A 0.7 kg touchscreen and two speakers hang inside the moulded head of a robot on one carrier, 1,500 a year. The screen's back has M4 threads on a 75 mm square and a plug 30 x 12 mm at its centre, and it slopes 21.5 degrees, up towards the rear. In the plane of that back, the speakers' centres lie 163 mm to either side and 33 mm down the slope; each has a 52 mm square flange with M3 holes on a 42 mm square and a body 47 mm across behind it. The head offers four vertical M4 bosses, 130 mm to either side of the screen's centre: two 90 mm ahead and 30 mm lower, two 90 mm behind and 30 mm higher. Users press the screen with up to 50 N, and the head is 454 mm wide inside.

The bosses are vertical while the screen slopes, so the sheet is bent twice: a sloping middle, 164 mm between the folds, and a level 20 mm leg at front and rear. All four screws then go straight up from below.

It is 2 mm 5052 aluminium, laser cut, with an inside bend radius of one thickness. A 50 N press over the 180 mm between the bosses gives 2,250 N mm. At the centre, where the plug's window leaves 336 mm of sheet, that is about 10 MPa.

The window is 50 x 40 mm, so the plug can be reached by hand. Round it are four 4.5 mm holes on the VESA 75 square.

At 386 mm the bracket is wide enough to carry both speaker flanges, with 4 mm outside each. Their bodies drop through 48 mm holes, and 3.4 mm holes on the 42 mm squares take the speaker screws.

CAD program (FreeCAD, mm):

```python
"""Screen bracket. Its top face lies on z = 0, under the screen; both legs are level in the head."""

import FreeCAD as App
import Part
from FreeCAD import Vector
from math import cos, radians, sin, tan

CLEAR = {2: 2.4, 3: 3.4, 4: 4.5, 5: 5.5, 6: 6.6, 10: 10.5, 18: 18.5}
SHEET = 2
SLOPE = 21.5
SPEAKER = (163, -33)
VESA = 75
BRACKET_W, BRACKET_HALF, BRACKET_LEG, BRACKET_SCREW, PLUG_WINDOW = 386, 82, 20, (130, 13.5), (50, 40, 5)
SPEAKER_CUT = 48
SPEAKER_HOLES = 42
SIDES = (1, -1)


def grid(dx, dy, x=0, y=0):
    return [(x + s * dx / 2, y + t * dy / 2) for s in SIDES for t in SIDES]


def near(shape, *points):
    return [min(shape.Edges, key=lambda e: e.CenterOfMass.distanceToPoint(Vector(*p))) for p in points]


def hole(diameter, point, normal=Vector(0, 0, 1)):
    return Part.makeCylinder(diameter / 2, 3 * SHEET, point + normal * SHEET, normal * -1)


SPEAKER_SCREWS = [p for s in SIDES for p in grid(SPEAKER_HOLES, SPEAKER_HOLES, s * SPEAKER[0], SPEAKER[1])]

fold = BRACKET_HALF
drop = SHEET / 2 * tan(radians(SLOPE / 2))
along = Vector(0, cos(radians(SLOPE)), -sin(radians(SLOPE)))
square = Vector(0, sin(radians(SLOPE)), cos(radians(SLOPE)))
leg = along * BRACKET_LEG
front, rear = Vector(-BRACKET_W / 2, -fold - drop, -SHEET / 2), Vector(-BRACKET_W / 2, fold - drop, -SHEET / 2)

# From the middle of the metal to its upper side, at the folds and at the ends of the legs
miter = Vector(0, drop, SHEET / 2)
end = square * (SHEET / 2)

profile = Part.makePolygon([
    front - leg - end, front - miter, rear - miter, rear + leg - end,
    rear + leg + end, rear + miter, front + miter, front - leg + end,
    front - leg - end,
])
bracket = Part.Face(profile).extrude(Vector(BRACKET_W, 0, 0))
# outsides of the bends, then insides
bracket = bracket.makeFillet(2 * SHEET, near(bracket, (0, fold, 0), (0, -fold - 2 * drop, -SHEET)))
bracket = bracket.makeFillet(SHEET, near(bracket, (0, -fold, 0), (0, fold - 2 * drop, -SHEET)))

plug_window = Part.makeBox(
    PLUG_WINDOW[0], PLUG_WINDOW[1], SHEET, Vector(-PLUG_WINDOW[0] / 2, -PLUG_WINDOW[1] / 2, -SHEET)
)
plug_window = plug_window.makeFillet(
    PLUG_WINDOW[2],
    [e for e in plug_window.Edges if abs(e.Vertexes[0].Z - e.Vertexes[-1].Z) > SHEET / 2],
)

holes = [hole(CLEAR[4], Vector(x, y, 0)) for x, y in grid(VESA, VESA)]  # VESA 75
holes += [hole(SPEAKER_CUT, Vector(s * SPEAKER[0], SPEAKER[1], 0)) for s in SIDES]
holes += [hole(CLEAR[3], Vector(x, y, 0)) for x, y in SPEAKER_SCREWS]

# Screws through the legs, square to them
for s in SIDES:
    for t in SIDES:
        point = Vector(t * BRACKET_SCREW[0], s * fold, 0) + along * (s * BRACKET_SCREW[1])
        holes.append(hole(CLEAR[4], point, square))

result = bracket.cut([plug_window] + holes)
Part.show(result)
```
